Please design the seat between a drone's spray tank and each of the four load cells that weigh it. We use 12,000 a year.

Measure from the middle of the cell's top face: x outward, y along the aircraft, z up. That face is 22 mm wide in x and 20 mm long, with two M3 threads, 8 mm deep, at x = 0, y = ±5. The tank's flat underside must lie at z = 4. Its flank stands at x = 7.5, and the edge between them is rounded to 9 mm. Part of the tank hangs lower and may come as near as y = ±13 and, on the inner side, x = -18.5; it runs into the underside in curves of 3 mm and 5 mm.

The seat carries a quarter of 33.5 kg, at 3 g 246 N. It must also keep the tank from sliding outward with its own weight, 165 N a seat, even after the tank has hopped 2.4 mm; a latch on each side stops it there. The full tank's centre of mass lies about 90 mm below its underside, midway between seats that are 315 mm apart. The tank is lifted out by hand and dropped back in. Pesticide drips on all of this.

The tank only rests here, so the seat is a floor with a horn on its outer side. PA6-GF30 doesn't rust and is strong enough for the horn; at 12,000 a year it is injection moulded, parted at its underside.

The floor is 4 mm thick and 20 mm long. The tank's flat part bears on about 173 mm², so 246 N is 1.4 MPa. The M3 heads sit in 6.4 mm pockets, 2 mm deep, and stay 0.35 mm below the tank.

The horn stands 1 mm outside the flank. It is 10 mm high because the tank's edge is rounded to 9 mm: a low horn would meet the curve where it is flat, and the tank would climb it. This one's upright face ends 7.5 mm above the floor and meets the curve 10° from upright. It still catches the tank after a 2.4 mm hop, then 26° from upright: 165 N lift the tank with 79 N, and as they pull about 95 mm below the horn's edge, they take another 50 N off the seat. That is 129 N against its weight of 82 N a seat, so the horn alone wouldn't keep it from climbing. The latch on that side does: it lets the tank rise no further, and takes the rest, some 100 N. At its root it is about 4 mm thick, and 165 N bends it to about 23 MPa. Its top slopes outward to lead the tank in.

CAD program (CadQuery, mm):

```python
"""Tank seat. Lies on a load cell's top face, x outward; its horn keeps the tank from sliding outward."""

import cadquery as cq

RAIL_X = 157.5
SEAT_L = 20
SEAT_T = 4
SEAT_HORN = 10
SEAT_SCREW = 5
SEAT_PLAY = 1
TANK_TOP = (165, -228, 112)  # the tank's half width, front and back, from the drone's middle, as is the cell's RAIL_X

HORN_X = TANK_TOP[0] + SEAT_PLAY - RAIL_X

top = SEAT_T + SEAT_HORN
seat = (
    cq.Workplane("XZ")
    .polyline([
        (-12, 0), (HORN_X + 4, 0), (HORN_X + 3.8, top), (HORN_X + 1.8, top),
        (HORN_X, top - 2.5), (HORN_X - 0.1, SEAT_T), (-11.9, SEAT_T),
    ])
    .close()
    .extrude(SEAT_L / 2, both=True)
    .edges(cq.NearestToPointSelector((HORN_X + 3.8, 0, top))).fillet(0.8)
    .edges(cq.NearestToPointSelector((HORN_X - 0.1, 0, SEAT_T))).fillet(2)
    .edges(cq.NearestToPointSelector((-11.9, 0, SEAT_T))).fillet(1)
)
seat = seat.intersect(cq.Workplane("XY").rect(40, SEAT_L).extrude(top, taper=1))
seat = (
    seat.copyWorkplane(cq.Workplane("XY", origin=(0, 0, SEAT_T)))
    .pushPoints([(0, -SEAT_SCREW), (0, SEAT_SCREW)])
    .cboreHole(3.4, 6.4, SEAT_T / 2)
)

result = seat
```
